A spectacle rim is split so that its lens can be changed, and a screw draws the two ends together. Design the block on the upper end.

Datum: the outer back corner of the rim wire, on the plane where the two blocks meet. The wire is 2 mm deep and 1 mm thick. It starts 0.3 mm above that plane and runs straight to 1.8 mm. The M1.4 × 0.3 screw, 3 mm long, comes from below through a 1.5 mm lower block. Its axis is 0.9 mm outside and 0.9 mm behind the corner. An end piece lies against the front of your block, 0.7 mm ahead of the wire's back face, and its top is 1.8 mm above the plane.

The closed rim pulls with an estimated 50 N, and more when hot. Sweat gets in. Two per frame makes 120,000 a year.

The screw leaves 1.5 mm for this block, which is five pitches of thread. I make it 1.8 mm high, so that the screw does not come through and the top is flush with the end piece.

In plan it is a 2.7 mm square with a 0.7 mm notch that fits over the wire's corner. The notch locates the block in two directions and gives two faces to braze. With the wire starting 0.3 mm up, the seam is 2 × 0.7 × 1.5 = 2.1 mm², or about 24 MPa of shear at 50 N.

The flat underside meets the other block and is the stop, so a hard turn of the screw loads neither lens nor braze. The thread leaves 0.4 mm of wall on the two outer sides; the corner between them is rounded to 0.3 mm. It is 304 stainless, cut from angle section, drilled and tapped.

The model, in CadQuery:

```python
"""Upper rim lock. An angle that sits on the rim's outer back corner. It is screwed face to face with the lower one, so that braze and lens bear the closed rim's pull, but nothing more from a hard turn of the screw.

The origin is on the screw's axis, in the plane where the blocks meet: 0.9 mm outside and 0.9 mm behind the wire's corner. Z points up."""

import cadquery as cq

LOCK, LOCK_SEAT, LOCK_HOLE, LOCK_R = 2.7, 0.7, 0.9, 0.3
UPPER_LOCK_HIGH = 1.8
M14 = (1.4, 0.3, 3, 2, 0.8, 0.35)
high = UPPER_LOCK_HIGH
hole = M14[0]
corner = -LOCK_HOLE - LOCK_SEAT

lock = (
    cq.Workplane("XY")
    .moveTo(corner, corner)
    .rect(LOCK, LOCK, centered=False)
    .extrude(high)
    .edges("|Z")
    .edges(">(1, 1, 0)")
    .fillet(LOCK_R)
)
seat = (
    cq.Workplane("XY")
    .moveTo(corner, corner)
    .rect(LOCK_SEAT, LOCK_SEAT, centered=False)
    .extrude(high)
)
bore = cq.Workplane("XY").circle(hole / 2).extrude(high)

result = lock.cut(seat).cut(bore)
```
